The nose of a 260 kg dredging robot rests on this part where the floor rises ahead of the tracks or they sink in; on a flat floor a stop holds it 1 mm clear of the ground. It is also the removable floor of the robot's suction box; 40 are needed a year. It lies between steel cheeks 590 mm apart. Heights count from the ground and lengths from the rear face of a 10 mm lip, whose underside is at 22 mm. A steel bar closes the box 91 mm behind. Two M10 bolts come through each cheek, 43 and 79 mm back and 36 mm up, and reach 20 mm inside. Slurry enters over the lip from 34 mm up. Six 3 mm ribs, centred 49.5, 128.5 and 209.5 mm to each side, have short teeth that reach down to 44.6 mm. Temperature varies by 30 degrees.

It has to slide on concrete and be cheap to replace, so it is HDPE. A bevelled strip sawn to length gives the section: 21 mm thick under the lip, which presses on it, then rising to 48 mm. The low part behind the lip leaves the slurry room to turn in. The two upright corners at its front are rounded to 8 mm.

Plastic threads would wear out, so the bolts are only pins in plain 10.5 mm holes, 24 mm deep. Half the length grows 293 x 0.00015 x 30 = 1.3 mm, so I leave 2 mm at each end.

Grooves 5 mm deep take the ribs' teeth. The inner two are 4 mm wide and keep the skid central; the outer four are 6 mm, so that it can grow past them.

CAD program (CadQuery, mm):

```python
"""Skid. Comes off to wash out the suction box. Its bolts are tight in the cheeks and only pin it; the inner ribs keep it in the middle, from where it is free to grow.
x points to the robot's tail, and the lip's rear face lies at x = -758.7; y is the height above the ground, and z runs across from the middle."""

from math import cos, radians, sin, tan
import cadquery as cq

SIDES = (-1, 1)
WELD_FIT = 0.3  # here the gap between the skid and the steel bar behind it


def polar(radius, angle, centre=(0, 0)):
    return centre[0] + radius * cos(radians(angle)), centre[1] + radius * sin(radians(angle))


BLADE_U = 300
BLADE_X = -713
BLADE_BACK_X = -637
BLADE_FOOT = 22
FACE_T, FACE_R, FACE_KNEE, FACE_SWEEP = 3, 170, 150, 43
CHEEK_T = 5
BACK_T = 2.5
FACE_U = BLADE_U - CHEEK_T
FACE_CENTRE = (BLADE_X - FACE_R, FACE_KNEE)
FACE_EDGE = polar(FACE_R, -FACE_SWEEP, FACE_CENTRE)
SKID_W, SKID_H, SCRAPER_T, SKID_CLEAR = 97, 48, 20, 1
SKID_PLAY = 2
SKID_HOLE = (10.5, 24)
SCRAPER_BAR = (16, 8)
SKID_CORNER, SKID_GROOVE, SKID_GROOVE_WS = 8, 5, (4, 6, 6)  # radius of the upright corners; depth and widths of the grooves for the ribs' teeth, of which the inner pair fits closely
SCRAPER_X = BLADE_BACK_X - BACK_T - SCRAPER_T
SKID_X = SCRAPER_X - SCRAPER_BAR[1] - WELD_FIT - SKID_W
SKID_BOLTS = [(-716, 36), (-680, 36)]
BLADE_RIB_US = (48, 127, 208)


def drilled(diameter, depth):
    """A blind hole with the drill's point, down from the origin."""
    radius = diameter / 2
    tip = depth + radius / tan(radians(59))
    return (
        cq.Workplane("XZ")
        .polyline([(0, 0), (radius, 0), (radius, -depth), (0, -tip)])
        .close()
        .revolve(360, (0, 0), (0, 1))
    )


def skid_section():
    """Its front lies under the lip, and stays low behind it, where the slurry enters."""
    back, top, toe = SKID_X + SKID_W, SKID_CLEAR + SKID_H, FACE_EDGE[0] + 21
    return [(SKID_X, SKID_CLEAR), (back, SKID_CLEAR), (back, top), (toe + 20, top), (toe, BLADE_FOOT), (SKID_X, BLADE_FOOT)]


def skid_grooves():
    """Place and width of each."""
    return [(side * (u + FACE_T / 2), width) for side in SIDES for u, width in zip(BLADE_RIB_US, SKID_GROOVE_WS)]


end = FACE_U - SKID_PLAY
part = (
    cq.Workplane("XY")
    .polyline(skid_section())
    .close()
    .extrude(end, both=True)
    .edges("|Y")
    .edges("<X")
    .fillet(SKID_CORNER)
)
for x, y in SKID_BOLTS:
    hole = drilled(*SKID_HOLE).translate((x, y, end))
    part = part.cut(hole).cut(hole.mirror("XY"))
for at, width in skid_grooves():
    groove = cq.Workplane("XY").box(2 * SKID_W, 2 * SKID_GROOVE, width)
    part = part.cut(groove.translate((SKID_X + SKID_W, SKID_CLEAR + SKID_H, at)))

result = part
```
